A folding drone's arms must click into place when open and when folded. Each arm turns on a vertical post, and its eye carries a raised cam. We need the spring that rides on that cam.

From the hinge axis:

- Eye's plain rim: radius 5.75 mm. Cam: radius 6.35 mm. The cam ends beside the spring's middle at either end of travel.
- Two seats back the spring 6.9 mm from the axis. Their inner edges are 15 mm apart.
- The seats' pockets are 17.2 mm apart at their outer ends, 1.0 mm deep and 5.8 mm high.

The spring should add about 70 N mm to the hinge's own friction at each end. It is lifted fully at every fold, and must not take a set. Dry outdoor use, no lubrication. Four go into each craft, so 400,000 a year.

In so little room a flat leaf on two supports gives enough force. It is 17 x 5.6 x 0.3 mm, blanked from hard 301 stainless strip, which needs no plating outdoors.

A formed nose in the middle stands 0.82 mm proud and stops 0.05 mm short of the eye's plain rim. The cam therefore lifts it 6.35 − 5.80 = 0.55 mm.

- **Stiffness:** 48 × 193,000 × 0.0126 / 15³ = 35 N/mm, so 19 N at full lift.
- **Stress:** 19 × 15/4 = 71 N mm on a section modulus of 0.084 mm³ gives about 850 MPa. Hard strip should stand about 965 MPa, which is a modest margin.

The nose's flanks slope at 40°, so the arm can push past in both directions. Its bends have an inner radius of 1.2 mm, four times the thickness. Blanking lengthwise along the strip puts them across the grain, where hard strip cracks least.

The click torque also depends on friction at the cam, and has to be measured.

The part in build123d (millimetres):

```python
"""Detent leaf. Straight along x, with a nose toward +z. The origin is the middle of its back; the hinge axis runs along y, at z = 6.9.
It is drawn unloaded, 0.25 into the end of the cam."""

import math
from build123d import *

LEAF = (17, 5.6, 0.3)
LEAF_BEND = 1.2
NOSE_ANGLE = 40
NOSE_FLANK = 0.3

long, wide, thick = LEAF
r = LEAF_BEND + thick / 2
nose = 2 * r * math.sin(math.radians(NOSE_ANGLE)) + NOSE_FLANK * math.cos(math.radians(NOSE_ANGLE))
with BuildPart() as leaf:
    with BuildSketch(Plane.XZ):
        with BuildLine():
            for off in (-thick / 2, thick / 2):
                run = Line((-long / 2, thick / 2 + off), (-nose, thick / 2 + off))
                for angle, straight in ((NOSE_ANGLE, NOSE_FLANK), (-2 * NOSE_ANGLE, NOSE_FLANK), (NOSE_ANGLE, long / 2 - nose)):
                    bend = JernArc(run @ 1, run % 1, r - off * math.copysign(1, angle), angle)
                    run = Line(bend @ 1, bend @ 1 + bend % 1 * straight)
            for end in (-long / 2, long / 2):
                Line((end, 0), (end, thick))
        make_face()
    extrude(amount=wide / 2, both=True)

result = leaf.part
```
